- Lower of two parallel plates, 54 mm apart at mid-thickness, that hold a six-rotor drone's arms. Datum: centre, nose toward −y.
- Arm clamps every 60° from +x: four M4 bolts, 83 and 117 out along the arm's line and 23.5 to either side of it; a 3 mm pin on the line, 83 out.
- Hull edge above: 256 wide, y −179 to 177, ends narrowing at 41° from y ±111. Screws of 2.9 at (±32, −172), (±120, ±72), (±32, 169).
- Battery bay below: M4 at x ±78, y −45, 45, 125; M3 at (0, −68), (0, 8).
- Power board: three M3, radius 43, from 30°.
- Computer 60 x 46 at (0, −130) leaves downward; its cover has M3 at (±38, −140).
- Rangefinder looks down at (0, −166); M3 at (19, −161), (−19, −171).
- Grommets: 36 at (0, 56), 14 at (18, −60), 10 at (−54, 31) and (48, 150).
- Each arm puts 1.3 kN into the plate's plane. In a hard landing the bay's two M3 posts pull down with 1.05 kN together.
- 80 a year, outdoors.

The plate must take 1.3 kN from each arm and give many neighbours their places. All of that is flat work, so it is laser-cut from 6061-T6 and anodised, with no bends.

At 2 mm thick, the strip between an arm's bolts keeps about 39 mm of width after its holes. That is 1,300 N / 78 mm² = 17 MPa, so thickness is not set by strength in the plane. The hardest case is the landing, when the post at y 8 pulls on the middle of the sheet, far from the clamps. That is to be tested.

The outline follows the hull's edge, with 11 mm corners. Bolts get 4.5 mm holes and pins 3.2 mm, so that small errors between clamps do not lock the assembly.

The power board's standoffs and the cover's nuts are pressed into 4.2 mm holes, because nobody can hold a loose nut once the hull is on.

The computer gets a 62 x 48 mm opening, 1 mm clear all round, and passes through it from below. The rangefinder looks through a 28 x 12 mm slot.

The part in build123d (millimetres):

```python
"""Belly plate."""

import math
from build123d import *

def polar(r, angle):
    return r * math.cos(math.radians(angle)), r * math.sin(math.radians(angle))


def ring_of(pcd, count, start=0):
    return [polar(pcd / 2, start + 360 * k / count) for k in range(count)]


ARMS = 6
ARM_STEP = 60
FRAME_MID, FRAME_GAP, PLATE_T = 441, 52, 2
BULKHEAD_R = (83, 117)
BELLY_TOP, DECK_UNDER = FRAME_MID - FRAME_GAP / 2, FRAME_MID + FRAME_GAP / 2
BELLY_UNDER, DECK_TOP = BELLY_TOP - PLATE_T, DECK_UNDER + PLATE_T
CLEAR = {2: 2.4, 2.5: 2.9, 3: 3.4, 4: 4.5, 5: 5.5}
CLINCH_HOLE = 4.2
HULL_HALF = 129
HULL_TOP = 502
HULL_CORNER = 11
NOSE_Y = -226
TAIL_Y = 180
CHEEK, CHEEK_Y = 41, 112  # the slanted walls: their angle to the centre line, and where they leave the sides
HULL_ROWS = [  # z, nose, half width, tail, how far the slanted walls lean in, how far the inner face's row lies higher
    (BELLY_TOP, -179, HULL_HALF - 1, TAIL_Y - 3, 1.5, 1.5),
    (421, -189, HULL_HALF, TAIL_Y, 0, 1.5),
    (442, -220, HULL_HALF, TAIL_Y, 0, 1.2),
    (449, NOSE_Y, HULL_HALF, TAIL_Y, 0, 0.6),
    (480, NOSE_Y, HULL_HALF, TAIL_Y, 0, -0.6),
    (487, -219, HULL_HALF - 2, TAIL_Y - 2, 0.5, -1.2),
    (HULL_TOP, -198, 113, 166, 5, -3),
]
STOP_BUTTON = (48, 445)  # on the tail, well under the propellers
HULL_SCREWS = [(x * side, y) for x, y in ((32, -172), (120, -72), (120, 72), (32, 169)) for side in (1, -1)]
DOWEL_D = 3
BULKHEAD_SCREW = 23.5
TUBE_PIN_R = BULKHEAD_R[0]
FRAME_SCREWS = [tuple(Vector(r, side * BULKHEAD_SCREW).rotate(Axis.Z, ARM_STEP * k))[:2] for k in range(ARMS) for r in BULKHEAD_R for side in (1, -1)]
TUBE_PINS = ring_of(2 * TUBE_PIN_R, ARMS)
CABLE_R = 62
POWER_SCREWS = ring_of(86, 3, 30)
MAIN_HOLE = 36
MAIN_Y = 56
UNIT_R, SMALL_UNIT = 107, (38, 50, 15)
UNITS = {
    "Radio": ((64, 54, 22), polar(118, 90), 0),
    "Power module": (SMALL_UNIT, polar(UNIT_R, 210), 210),
    "Converter 24 V": (SMALL_UNIT, polar(UNIT_R, 330), 330),
    "Converter 12 V": (SMALL_UNIT, polar(UNIT_R, 30), 30),
    "RTK receiver": (SMALL_UNIT, polar(UNIT_R, 150), 150),
    "Mission computer": ((60, 46, 24), (0, -130), 0),
    "Rangefinder": ((48, 20, 16), (0, -166), 0),
    "Main switch": ((72, 36, 22), (0, 90), 0),
}
COMPUTER_HATCH_SCREWS = [(38, -140), (-38, -140)]
UNIT_SCREW_INSET = 5
GIMBAL_HOLE, WHIP_HOLE, STOP_HOLE, GROMMET_HOLE, GIMBAL_GROMMET = (18, -60), polar(CABLE_R, 150), (STOP_BUTTON[0], 150), 10, 14
BAY_Z = 311
BAY_POST_L = 60
BAY_FLOOR = BAY_Z + PLATE_T
BAY_ROOF = BAY_FLOOR + BAY_POST_L
SHOE_POSTS = [(0, -68), (0, 8)]  # the battery bay's two M3 posts, on the centre line
HANGERS = [(x, y) for x in (78, -78) for y in (-45, 45, 125)]
CUT = Mode.SUBTRACT


def both_sides(half):
    return [*half, *((-x, y) for x, y in reversed(half))]


def outline(points, corner=0, inset=0, plane=Plane.XY):
    """A polygon with round corners, drawn in by inset."""
    with BuildSketch(plane) as s:
        Polygon(*points, align=None)
        if inset:
            offset(amount=-inset, kind=Kind.INTERSECTION)
        if corner:
            fillet(s.vertices(), corner)
    return s.sketch


def place(frame, x=0, y=0, z=0):
    return (frame * Pos(x, y, z)).position


def unit_frame(name):
    _, (x, y), turn = UNITS[name]
    seats = {"Mission computer": BELLY_UNDER, "Rangefinder": BELLY_TOP, "Main switch": BAY_ROOF + PLATE_T}
    return Pos(x, y, seats.get(name, DECK_TOP)) * Rot(0, 0, turn)


def unit_screws(name):
    """A unit's two screws, from its own centre; the rangefinder's lie at opposite corners."""
    x, y = (size / 2 - UNIT_SCREW_INSET for size in UNITS[name][0][:2])
    if UNITS[name][0] == SMALL_UNIT:
        return [(-x, y - UNIT_SCREW_INSET), (-x, UNIT_SCREW_INSET - y)]
    return {"Radio": [(x, 0), (-x, 0)], "Main switch": [(0, y), (0, -y)]}.get(name, [(x, y), (-x, -y)])


def unit_holes(names):
    return [tuple(place(unit_frame(name), x, y))[:2] for name in names for x, y in unit_screws(name)]


def cheek_x(y):
    return HULL_HALF - (abs(y) - CHEEK_Y) * math.tan(math.radians(CHEEK))


def hull_plan(nose, half, tail, lean):
    lean /= math.cos(math.radians(CHEEK))
    y = CHEEK_Y + (HULL_HALF - lean - half) / math.tan(math.radians(CHEEK))
    return both_sides([(cheek_x(nose) - lean, nose), (half, -y), (half, y), (cheek_x(tail) - lean, tail)])


def plate(shape, holes, thickness=PLATE_T):
    """A flat piece from its outline and (diameter, places) holes."""
    with BuildPart() as p:
        with BuildSketch():
            add(shape)
            for d, places in holes:
                with Locations(*places):
                    Circle(d / 2, mode=CUT)
        extrude(amount=thickness)
    return p.part


(l, w, _), computer, _ = UNITS["Mission computer"]
with BuildSketch() as s:
    add(outline(hull_plan(*HULL_ROWS[0][1:5]), HULL_CORNER))
    with Locations(computer):
        RectangleRounded(l + 2, w + 2, 3, mode=CUT)
    with Locations(UNITS["Rangefinder"][1]):
        SlotOverall(28, 12, mode=CUT)
screws = [(CLEAR[3], HULL_SCREWS + unit_holes(["Rangefinder"]) + SHOE_POSTS), (CLEAR[4], FRAME_SCREWS + HANGERS),
    (CLINCH_HOLE, POWER_SCREWS + COMPUTER_HATCH_SCREWS), (DOWEL_D + 0.2, TUBE_PINS)]

result = plate(s.sketch, [*screws, (GROMMET_HOLE, [WHIP_HOLE, STOP_HOLE]), (GIMBAL_GROMMET, [GIMBAL_HOLE]), (MAIN_HOLE, [(0, MAIN_Y)])])
```
